This plate closes the left slope of an armoured engine bay's roof and carries the exhaust silencer. Ten a year.

Datum: the silencer's middle, in the plate's plane; x outboard, y rearward, mm. The plane falls 8 degrees outboard.

- Gap to close: ridge at x = -192, vertical side wall's inner face at x = 343, rear end at y = 912. The front seam runs from y = -1146 at the ridge to -1230 at the wall.
- Silencer: 250 diameter, 620 long, axis along y, half sunk through the roof. Flange screws M10 at (±168, ±250).
- Its 140 inlet pipe is welded on, runs forward and turns down 830 ahead of the datum, leaning 30 degrees inboard. The exhaust goes in from above as one piece, along that lean, and for the last 28 square to the plate.
- A loose cover ahead of the pipe takes M10 screws at (-122, -935) and (78, -935).
- It must stop fragments, and stand rain and heat.

The plate has to be armour first, so it is 10 mm wear plate of 450 HB, laser-cut flat and welded into the hull.

Its outer edge stops at x = 342, just short of the wall. A square-cut edge on a plate that leans 8 degrees reaches 1.4 further out at the top (10 x tan 8°), and so just meets the wall.

The silencer's window is 266 x 636, which leaves 8 all round. A slot runs on from it to 913 ahead of the datum, because the exhaust comes as one piece and its pipe reaches 900. The slot has 78 radii round a pipe of 70, and is 45 wider on the inboard side, where the pipe leans.

The slot alone doesn't stop fragments or rain beside the pipe. The silencer's heat shield ends 340 ahead of the datum and the loose cover starts at 680, and between them a gap of up to 50 would stay open on the pipe's inboard side, and one of up to 22 on its outboard side. So the plate has four more M10 threads, at (-150, -400), (-150, -620), (110, -400) and (110, -620), for two more loose covers, one on each side of the pipe. These are asked of the loose cover's designer: the same 10 mm wear plate, 336 long, which leaves 2 at either end, with outer edges 22 beyond the screws, which are M10 x 20. They close this length to within 8 of the pipe. Some rain and small splinters can still pass through those 8.

Ten M10 threads are tapped straight into the plate, so no nuts are needed underneath. The silencer's screws stand 35 from the window's edge, and the inboard pair 24 from the ridge seam. Those of the covers beside the pipe stand at least 27 from the slot's edge, and 42 from the ridge seam.

CAD program (CadQuery, mm):

```python
"""Left roof wing. The origin is on the underside, where the front seam meets the side wall; the silencer's middle, the brief's datum, lies at (-343, 1230)."""

import math
import cadquery as cq

ARMOUR = 10  # doors, covers and upper hull
BOX_T = 12  # tool boxes, rear plate, guards
SIDE_X = 1100  # inside of the side plates
RIDGE_X = 570
EAVE_Z = 1905
TAIL_Y = 2130
NOSE_ANGLE = 21.4
NOSE_SLOPE, NOSE_CAMBER, ROOF_CAMBER = (math.tan(math.radians(a)) for a in (NOSE_ANGLE, 4.5, 8))
RIDGE_Y = (ROOF_CAMBER - NOSE_CAMBER) * (SIDE_X - RIDGE_X) / NOSE_SLOPE
SILENCER_X = 760
SILENCER_Y = 1230
SILENCER_L = 620
SILENCER_D = 250
HEAT_SHIELD_R = 140
INLET_OPENING = [(0, -300), (-45, -620), (-45, -835), (0, -835)]  # from the silencer's middle
INLET_R = 78
PIPE_FLASHING_BOLTS = [(-122, -935), (78, -935)]
PIPE_COVER_BOLTS = [(-150, -400), (-150, -620), (110, -400), (110, -620)]  # a loose cover on each side of the pipe closes the slot between heat shield and flashing


def nose(x, y):
    return x, y, EAVE_Z + NOSE_SLOPE * y + NOSE_CAMBER * (SIDE_X - max(abs(x), RIDGE_X))


def roof(x, y):
    return x, y, EAVE_Z + ROOF_CAMBER * (SIDE_X - max(abs(x), RIDGE_X))


def eave(x):
    """Where nose and roof meet."""
    return nose(x, RIDGE_Y * (SIDE_X - max(abs(x), RIDGE_X)) / (SIDE_X - RIDGE_X))


def on(plane, *points):
    return [plane.toLocalCoords(cq.Vector(*p)).toTuple()[:2] for p in points]


ROOF_WING = cq.Plane(origin=roof(SIDE_X, 0), xDir=(1, 0, -ROOF_CAMBER), normal=(ROOF_CAMBER, 0, 1))
SILENCER, = on(ROOF_WING, roof(SILENCER_X, SILENCER_Y))

edge, end = SIDE_X - 1.45, TAIL_Y + BOX_T  # its upper edge leans out to the side plate
plate = (
    cq.Workplane("XY")
    .polyline(on(ROOF_WING, eave(RIDGE_X), eave(edge), roof(edge, end), roof(RIDGE_X, end)))
    .close()
    .extrude(ARMOUR)
)

silencer = cq.Workplane("XY", origin=(SILENCER[0], SILENCER[1], 0))
window = silencer.rect(SILENCER_D + 16, SILENCER_L + 16).extrude(ARMOUR).edges("|Z").fillet(15)
inlet = silencer.polyline(INLET_OPENING).close().offset2D(INLET_R).extrude(ARMOUR)
silencer_bolts = (
    silencer.rarray(2 * HEAT_SHIELD_R + 56, SILENCER_L - 120, 2, 2).circle(10 / 2).extrude(ARMOUR)
)
pipe_bolts = silencer.pushPoints(PIPE_FLASHING_BOLTS + PIPE_COVER_BOLTS).circle(10 / 2).extrude(ARMOUR)

result = plate.cut(window).cut(inlet).cut(silencer_bolts).cut(pipe_bolts)
```
